A fighting robot's chest needs a hatch that opens by hand, swinging down 134°, so that the waist servo and the wires behind it can be reached and the servo's warmth gets out. Measured from the hinge axis (y back, z up), a 19 mm hinge offers a 0.5 mm leaf whose front face is at y 0.5, with two M2 screws at x ±6.5, z 8.6; the chest's front plate lies at y 11.5, a steel catch pin ends at y 2.5 at x 15, z 25.4, and amplifier boxes, whose lids come off forward, begin at x ±24. Below the hatch, from y -0.5 to 0.5, stands the sill that carries the hinge: beside the hinge its top edge is at z 0.7, and from x ±17 it climbs at 45° to z 2.9 at x ±19.2 and runs on outward. It has no load beyond its own weight and knocks in a fall, works indoors, and is made twice a year.

As a hatch that gets knocked, it should be light but not floppy. A shallow box folded from 1 mm 5052-H32 gives that without a mould.

It is 42.4 mm wide, so on each side it ends 2.8 mm short of the amplifiers and leaves their lids free to come off. The top and both sides fold back and end 0.4 mm short of the chest plate, which closes the gap without touching. The bottom has no flange: the hinge leaf lies flat on the inside there, and the edge sits 1.2 mm above the hinge axis.

The catch pin stops 2 mm behind the inner face. A 2 mm thick magnet glued to the sheet fills exactly that space and holds the hatch shut without a latch. Six slots of 16.5 × 1.3 mm let warm air out and are too narrow for a finger. The lower corners are cut off at 45° and so stay 0.6 mm clear of the sill where it climbs.

The part in FreeCAD (millimetres):

```python
"""Chest cover, closed. The hinge axis, from which the brief measures, lies along x at y = -31.5, z = -24.4."""

import math

import FreeCAD as App
import Part
from FreeCAD import Vector

T = 1
FIT = 0.2  # for the scatter of bends; the folded edges end twice this short of the chest plate
BEND_R = 1  # one thickness
BO = T + BEND_R  # from a wall's outer face to the start of a bend
CLEAR = 2.2
STANDOFFS = {"Chest standoff": 10, "Board standoff": 10, "Pelvis standoff": 16, "Arm standoff": 6}


def grid(xs, ys):
    return [(x, y) for x in xs for y in ys]


def pair(half, middle=0):
    return (middle - half, middle + half)


LOW_WIDTH = 18
FRONT_Y = -LOW_WIDTH / 2 - STANDOFFS["Chest standoff"]
COVER_HALF, COVER_Y, COVER_Z, COVER_SCREWS = 21.2, -31, (-23.2, 6.5), grid(pair(6.5), [-15.8])
VENT, VENT_AT, VENT_SLOTS = (16.5, 1.3), (-9.6, -5.2), (6, 2.3)
X, Y, Z = Vector(1, 0, 0), Vector(0, 1, 0), Vector(0, 0, 1)


def bend(start, end, first, second):
    """The bend between two walls whose outer faces look along first and second; start to end is its centre line."""
    a, b, r = Vector(*start), Vector(*end), BEND_R
    corners = [a + first * r, b + first * r, b + first * (r + T), a + first * (r + T)]
    strip = Part.Face(Part.makePolygon(corners + corners[:1]))
    return strip.revolve(a, first.cross(second), math.degrees(first.getAngle(second)))


(low, high), edge, fold, back = COVER_Z, COVER_HALF - BO, COVER_Y + BEND_R, FRONT_Y - T - 2 * FIT

# Front wall, from COVER_Y to COVER_Y - T
corners = [(-edge, low + 2.5), (2.5 - edge, low), (edge - 2.5, low), (edge, low + 2.5), (edge, high - BO), (-edge, high - BO)]
points = [Vector(x, COVER_Y, z) for x, z in corners]
front = Part.Face(Part.makePolygon(points + points[:1])).extrude(Y * -T)

cuts = []
count, pitch = VENT_SLOTS
for i in range(count):
    z = VENT_AT[1] + (i - (count - 1) / 2) * pitch
    slot = Part.makeBox(VENT[0], T, VENT[1], Vector(VENT_AT[0] - VENT[0] / 2, COVER_Y - T, z - VENT[1] / 2))
    cuts.append(slot.makeFillet(0.5, [e for e in slot.Edges if abs(e.Length - T) < 1e-6]))
for x, z in COVER_SCREWS:
    cuts.append(Part.makeCylinder(CLEAR / 2, T + 2, Vector(x, COVER_Y - T - 1, z), Y))
front = front.cut(cuts)

# Top wall and its bend
walls = [
    Part.makeBox(2 * edge - 1, back - fold, T, Vector(0.5 - edge, fold, high - T)),
    bend((0.5 - edge, fold, high - BO), (edge - 0.5, fold, high - BO), Y * -1, Z),
]

# Side walls and their bends
for x in (COVER_HALF - T, -COVER_HALF):
    walls.append(Part.makeBox(T, back - fold, high - BO - 0.5 - (low + 2.5), Vector(x, fold, low + 2.5)))
for s in (1, -1):
    walls.append(bend((s * edge, fold, low + 2.5), (s * edge, fold, high - BO - 0.5), Y * -1, X * s))

result = front.multiFuse(walls).removeSplitter()
Part.show(result)
```
